The lower ball joint of a steered wheel hangs from this foot. Take the ball's centre as datum. Its stud points straight up, with a 1:10 cone that measures 15 mm across at 32 mm height and is 8 mm long, then an M12 thread up to 59 mm for a lock nut. The upright is a vertical steel plate whose face stands 19.5 mm outboard of the stud's axis; it starts 26 mm above the ball, where it reaches 20 mm ahead of that axis and 36 mm behind it. The ball passes 1.8 kN vertically and 1.3 kN sideways in any direction. It runs in road spray, and twenty are needed each year.

The side load acts on the ball, well below the foot, so it bends the foot more than the vertical load does. At the upright's face I get 1.8 kN x 19.5 mm plus 1.3 kN x 37 mm, about 83 N m. A section of 40 x 9.53 mm in S355 carries that at 137 MPa.

The blank is cut by laser and welded on edge-first. It reaches 20 mm to each side of the stud, so it does not stand out past the upright's front edge.

The stud's hole is milled as a matching 1:10 cone, wide end down, because a cone seats without play and passes side load without rocking. The plate is thicker than the 8 mm cone, so the nut bears on the foot and draws the stud tight. The inboard end is rounded at its corners and keeps 12.5 mm of steel beside the hole.

The model, in FreeCAD:

```python
"""Front upright foot.

The model's origin lies on the stud's axis at half the plate's thickness, 36.8 mm above the ball's centre.
Its x points outboard and its z down, so the cone's wide end is on top here.
"""

from math import radians, tan
import FreeCAD as App
import Part
from FreeCAD import Vector

WHEELBASE = 1060
TYRE_R = 270
PLATE_T = 9.53
FRAME_X = 150
BOTTOM_Z = 158
WAIST_Z = 400
LUG_REACH = 35
KINGPIN_X, KINGPIN_LEAN, CASTER = 380, 10, 4  # from the upper ball, the steering axis meets the road 29 mm inside the tyre's middle
PIVOT_X = FRAME_X + LUG_REACH
ARM_L = KINGPIN_X - PIVOT_X
LOWER_ARM_L = (ARM_L, ARM_L + round((WAIST_Z - BOTTOM_Z) * tan(radians(KINGPIN_LEAN))))
TAPER_D = 15
TAPER = 0.1
UPRIGHT_FACE = (48, 72)


def kingpin(z, front):
    """The point at height z of the line through a right upright's two ball joints."""
    lean = (LOWER_ARM_L[front] - ARM_L) / (WAIST_Z - BOTTOM_Z)
    return Vector(KINGPIN_X + (WAIST_Z - z) * lean, front * (WHEELBASE + (TYRE_R - z) * tan(radians(CASTER))), z)


def upright_back(z, front):
    """From the kingpin at height z to the back of the upright's plate."""
    return KINGPIN_X + UPRIGHT_FACE[front] - PLATE_T - kingpin(z, front).x


front = True
half = 20

back = upright_back(BOTTOM_Z, front)
foot = Part.makeBox(back + half, 2 * half, PLATE_T, Vector(-half, -half, -PLATE_T / 2))
corners = [e for e in foot.Edges
           if abs(e.CenterOfMass.x + half) < 0.01 and abs(abs(e.CenterOfMass.y) - half) < 0.01]
foot = foot.makeFillet(16, corners)
foot = foot.cut(Part.makeCone((TAPER_D - TAPER * PLATE_T) / 2, TAPER_D / 2, PLATE_T, Vector(0, 0, -PLATE_T / 2)))

result = foot
Part.show(result)
```
